- Upper body of a magnetic gripper. Holds a gear pair and a vane actuator.
- Datum: foot centre, z up, y along the row.
- Foot: M8 screws into a magnet block 177.5 long, at x = ±35, y = 0 and ±79.25; 8 mm dowels at (±40, 11), 26 high.
- Rotor axes at y = ±39.625: gears of 41.1 mm tip radius up to z = 18.5, bearings 42 × 7 from z = 19.5 with 2 mm of spring above. A 6 mm bearing plate closes the gears from below, top at z = 7, on four M4 screws at (±22, ±80.5) and two 5 mm pins at (±24, 0).
- Actuator on the rear axis: boss 88 × 15, pilot 30 × 3, four M8 at (±24, ±47) from that axis. Its shaft ends 53.5 below the boss, at z = 29, inside a 29 mm hub. Ports face −y and need hose room.
- Bracket: M8 at x = ±19, z = 25 on both ends, 8 mm beyond the block, and at y = ±62, z = 34 on both sides. Tag or cable clip: M3 at y = ±86, z = 20 on both sides.
- Pull 8,363 N; torque 36 N m.
- 300 a year, no casting patterns.

Without patterns this is billet work: 6061 aluminium, milled in six set-ups and powder coated with seats and threads masked.

The actuator's face falls at 29 + 53.5 + 15 = 97.5 mm. Only the rear needs that height, so the front drops to 44.5 and leaves the ports free. The length is 193.5, which puts both ends 8 mm beyond the block.

From below come the plate pocket, a gear room of 42.3 mm radius and two 42.01 bearing seats. From above come an 88.6 mm room for the boss and a 30.02 bore that centres the pilot and clears the hub.

All six M8 screws bear at z = 35 in counterbores, so one length serves. Shared evenly, full pull puts 1,394 N on each.

Six 22 mm pockets, 36 deep, save about 0.2 kg under the actuator. A 14 mm pocket lightens the low step and leaves 2 mm over the front bearing's seat.

The model, in CadQuery:

```python
"""Drive housing. Holds the gears in its foot and carries the actuator on its high step."""

import cadquery as cq
from math import cos, radians, sin, tan

SIDES = (-1, 1)
THREADS = {2: (0.4, 1.6), 3: (0.5, 2.5), 4: (0.7, 3.3), 5: (0.8, 4.2), 6: (1, 5), 8: (1.25, 6.8)}
RUN_OUT = 2.5  # pitches of core hole under a blind thread
DRILL_POINT = 118
MOUTH = 0.3  # chamfer on tapped and reamed holes and on outer edges
LEAD_IN = 0.5  # chamfer on seats
M8_CLEAR = 9
WIDTH, LENGTH = 96, 177.5
PITCH = 79.25
REAR, FRONT = PITCH / 2, -PITCH / 2
AXES = [(0, REAR), (0, FRONT)]
SCREW_ROW = 35
SCREWS = [(s * SCREW_ROW, y) for y in (-PITCH, 0, PITCH) for s in SIDES]  # into the magnet block
DOWEL_D, DOWEL_L, DOWEL_GRIP = 8, 40, 14  # they guide the drive head before anything meets a magnet
DOWELS = [(s * 40, 11) for s in SIDES]  # off the middle, so that the head fits one way round
DOWEL_FLOAT = 1.5  # of two dowels the second lies in a slot, so much longer than wide
PIN_PRESS, PIN_SLIP = -0.02, 0.03  # reamer sizes about a pin's diameter
SHOE_T = 11
POLE_H = 52.5
MOUNT_Z = 25  # end holes, over the underside
DRIVE_L = 193.5
LOW_H, HIGH_H = 44.5, 97.5
STEP_Y, STEP_BLEND_R = -18, 2
CORNER_X, CORNER_Y = 10, (DRIVE_L - LENGTH) / 2
POCKET_DEPTH, POCKET_WALL, POCKET_NECK, POCKET_STEP_Y = 14, 10, 46, -54
POCKET_R, POCKET_NOSE_R, POCKET_FLOOR_R = 7.5, 5, 2
DRIVE_END_X, DRIVE_SIDE_Y, DRIVE_SIDE_Z, DRIVE_MOUNT_DEPTH = 19, 62, 34, 15
TAG_Y, TAG_Z, TAG_DEPTH = 86, 20, 4  # M3 holes
SCREW_SEAT = 35
FRONT_BORE_D, DEEP_BORE_D = 15, 14
GEAR_ROOM_R, GEAR_ROOM_H, WAIST_R = 42.3, 19.5, 3
PLATE_SEAT, PLATE_PLAY = 7, 0.3
DOWEL_SLIP_DEPTH = DOWEL_L - DOWEL_GRIP + 1
HUB_ROOM_D = 30.02  # H7 for the actuator's pilot
CORE_D, CORE_R, CORE_DEPTH, CORES = 22, 30, 36, 6  # lightening pockets under the actuator
BOSS_ROOM_D, BOSS_ROOM_DEPTH = 88.6, 15.5
ACTUATOR_TAP_DEPTH, PLATE_TAP_DEPTH = 17, 8
PLATE_CORNER_R = 6
PLATE_BLEND_R = 7
PLATE_SCREW_X, PLATE_SCREW_Y = 22, 80.5
PLATE_SCREWS = [(s * PLATE_SCREW_X, t * PLATE_SCREW_Y) for t in SIDES for s in SIDES]
PLATE_PIN_D = 5
PLATE_PIN_GRIP = 8.5
PLATE_PINS = [(s * 24, 0) for s in SIDES]
UPPER_BEARING = (30, 42, 7)  # 6806
SEAT_SLIP = 0.01
SPRING_ROOM = 2
GEAR_W = 10.5
GEAR_SHOULDER_H = 1
SPACER_T = 1
ACT_MOUNTS = [(s * 24, t * 47) for t in SIDES for s in SIDES]
Z_POLES = SHOE_T
Z_DRIVE = Z_POLES + POLE_H
Z_SPACER = Z_DRIVE + PLATE_SEAT
Z_GEAR = Z_SPACER + SPACER_T
Z_UPPER = Z_GEAR + GEAR_W + GEAR_SHOULDER_H
Z_SPRING = Z_UPPER + UPPER_BEARING[2]
UPPER_SEAT = Z_SPRING + SPRING_ROOM - Z_DRIVE


def polar(r, angle):
    return (r * cos(radians(angle)), r * sin(radians(angle)))


CORE_SPOTS = [(x, REAR + y) for x, y in (polar(CORE_R, 360 * k / CORES) for k in range(CORES))]


def turned(outline):
    """A solid of revolution about z from (radius, z) corners."""
    return cq.Workplane("XZ").polyline(outline).close().revolve(360, (0, 0, 0), (0, 1, 0))


def point_length(d):
    return d / 2 / tan(radians(DRILL_POINT / 2))


def seat(d, depth, mouth=LEAD_IN):
    """A flat-bottomed bore down from z = 0 with its lead-in."""
    return turned([(0, 0), (d / 2 + mouth, 0), (d / 2, -mouth), (d / 2, -depth), (0, -depth)])


def core_depth(size, depth):
    return depth + RUN_OUT * THREADS[size][0]


def tapped_hole(size, depth):
    """A blind thread down from z = 0 over its core hole."""
    r, core, bottom = size / 2, THREADS[size][1], core_depth(size, depth)
    return turned([(0, 0), (r + MOUTH, 0), (r, -MOUTH), (r, -depth), (core / 2, -depth), (core / 2, -bottom), (0, -bottom - point_length(core))])


def reamed_hole(d, depth):
    """A blind reamed hole down from z = 0 over its pilot hole."""
    r, pilot = d / 2, round(d) - 0.2
    return turned([(0, 0), (r + MOUTH, 0), (r, -MOUTH), (r, -depth), (pilot / 2, -depth), (pilot / 2, -depth - 1), (0, -depth - 1 - point_length(pilot))])


def dowel_slot(d, depth):
    """A slot along x, up from z = 0, with its lead-in."""
    length = d + DOWEL_FLOAT
    mouth = cq.Workplane("XY").slot2D(length + 2 * MOUTH, d + 2 * MOUTH).extrude(MOUTH, taper=45)
    return cq.Workplane("XY").slot2D(length, d).extrude(depth).union(mouth)


def facing(at, normal):
    """A place on a face, with z along its outward normal."""
    return cq.Location(cq.Plane(origin=at, normal=normal))


def on_sides(y, z):
    return [facing((s * WIDTH / 2, t * y, z), (s, 0, 0)) for s in SIDES for t in SIDES]


def on_ends(length, x, z):
    return [facing((t * x, s * length / 2, z), (0, s, 0)) for s in SIDES for t in SIDES]


def on_top(spots, z):
    return [cq.Location((x, y, z)) for x, y in spots]


def on_underside(spots, z=0):
    return [facing((x, y, z), (0, 0, -1)) for x, y in spots]


def placed(tool, places):
    """Copies of a tool, one at each place."""
    return cq.Workplane("XY").newObject([tool.val().moved(place) for place in places])


def mirrored(half):
    """A closed outline's corners from those of its right half."""
    return half + [(-u, v) for u, v in reversed(half)]


def step(front, height):
    """The housing from its rear end to y = front."""
    x, rear = WIDTH / 2, DRIVE_L / 2
    half = [(x - CORNER_X, front), (x, front + CORNER_Y), (x, rear - CORNER_Y), (x - CORNER_X, rear)]
    return cq.Workplane("XY").polyline(mirrored(half)).close().extrude(height)


def pocket_room():
    x, neck = WIDTH / 2 - POCKET_WALL, POCKET_NECK / 2
    half = [(neck, POCKET_WALL - DRIVE_L / 2), (neck, POCKET_STEP_Y), (x, POCKET_STEP_Y), (x, STEP_Y)]
    return (
        cq.Workplane("XY", origin=(0, 0, LOW_H - POCKET_DEPTH))
        .polyline(mirrored(half))
        .close()
        .extrude(POCKET_DEPTH + 2 * STEP_BLEND_R)
        .edges("|Z")
        .filter(lambda e: abs(abs(e.Center().x) - neck) < 0.01 and abs(e.Center().y - POCKET_STEP_Y) < 0.01)
        .fillet(POCKET_NOSE_R)
        .edges("|Z and (<Y or <X or >X)")
        .fillet(POCKET_R)
        .faces("<Z")
        .edges()
        .fillet(POCKET_FLOOR_R)
    )


def gear_cylinders(height):
    return cq.Workplane("XY").pushPoints(AXES).cylinder(height, GEAR_ROOM_R, centered=(True, True, False))


def plate_room():
    x = PLATE_SCREW_X + PLATE_CORNER_R + PLATE_PLAY
    y = PLATE_SCREW_Y + PLATE_CORNER_R + PLATE_PLAY
    return (
        cq.Workplane("XY")
        .rect(2 * x, 2 * y)
        .extrude(PLATE_SEAT)
        .edges("|Z")
        .fillet(PLATE_CORNER_R + PLATE_PLAY)
        .union(gear_cylinders(PLATE_SEAT))
        .edges("|Z")
        .filter(lambda e: abs(abs(e.Center().x) - x) < 0.01 and abs(e.Center().y) < PLATE_SCREW_Y - 1)
        .fillet(PLATE_BLEND_R - PLATE_PLAY)
    )


def gear_room():
    return (
        gear_cylinders(GEAR_ROOM_H)
        .edges("|Z")
        .filter(lambda e: abs(e.Center().y) < 0.01)
        .fillet(WAIST_R)
    )


ACTUATOR_SCREWS = [(x, REAR + y) for x, y in ACT_MOUNTS]

housing = (
    step(-DRIVE_L / 2, LOW_H)
    .union(step(STEP_Y, HIGH_H))
    .faces("<Z or >Z")
    .edges()
    .chamfer(MOUTH)
    .edges(cq.selectors.BoxSelector((-WIDTH, STEP_Y - 1, LOW_H - 0.1), (WIDTH, STEP_Y + CORNER_Y, LOW_H + 0.1)))
    .fillet(STEP_BLEND_R)
    .cut(pocket_room())
)

# from below: plate, gears, upper bearings
housing = (
    housing.cut(plate_room())
    .cut(gear_room())
    .cut(placed(seat(UPPER_BEARING[1] + SEAT_SLIP, UPPER_SEAT - GEAR_ROOM_H), on_underside(AXES, GEAR_ROOM_H)))
    .cut(placed(tapped_hole(4, PLATE_TAP_DEPTH), on_underside(PLATE_SCREWS, PLATE_SEAT)))
    .cut(placed(reamed_hole(PLATE_PIN_D + PIN_PRESS, PLATE_PIN_GRIP), on_underside(PLATE_PINS, PLATE_SEAT)))
    .cut(placed(reamed_hole(DOWEL_D + PIN_SLIP, DOWEL_SLIP_DEPTH), on_underside(DOWELS[:1])))
    .cut(dowel_slot(DOWEL_D + PIN_SLIP, DOWEL_SLIP_DEPTH).translate((*DOWELS[1], 0)))
)

# from above: the actuator's boss, its pilot and the coupling
boss_floor = HIGH_H - BOSS_ROOM_DEPTH
cores = cq.Workplane("XY", origin=(0, 0, boss_floor)).pushPoints(CORE_SPOTS).circle(CORE_D / 2).extrude(-CORE_DEPTH)
housing = (
    housing.cut(seat(BOSS_ROOM_D, BOSS_ROOM_DEPTH, MOUTH).translate((0, REAR, HIGH_H)))
    .cut(seat(HUB_ROOM_D, boss_floor - UPPER_SEAT).translate((0, REAR, boss_floor)))
    .cut(cores)
    .cut(placed(tapped_hole(8, ACTUATOR_TAP_DEPTH), on_top(ACTUATOR_SCREWS, HIGH_H)))
)

# six screws of one length hold it to the magnet housing
housing = (
    housing.cut(placed(seat(FRONT_BORE_D, LOW_H - SCREW_SEAT), on_top(SCREWS[:2], LOW_H)))
    .cut(placed(seat(DEEP_BORE_D, HIGH_H - SCREW_SEAT, MOUTH), on_top(SCREWS[2:], HIGH_H)))
    .cut(cq.Workplane("XY").pushPoints(SCREWS).circle(M8_CLEAR / 2).extrude(HIGH_H))
)

# M8 x 1.25 for the robot's bracket, M3 for a tag or a cable clip
mounts = on_ends(DRIVE_L, DRIVE_END_X, MOUNT_Z) + on_sides(DRIVE_SIDE_Y, DRIVE_SIDE_Z)
housing = (
    housing.cut(placed(tapped_hole(8, DRIVE_MOUNT_DEPTH), mounts))
    .cut(placed(tapped_hole(3, TAG_DEPTH), on_sides(TAG_Y, TAG_Z)))
)

result = housing
```
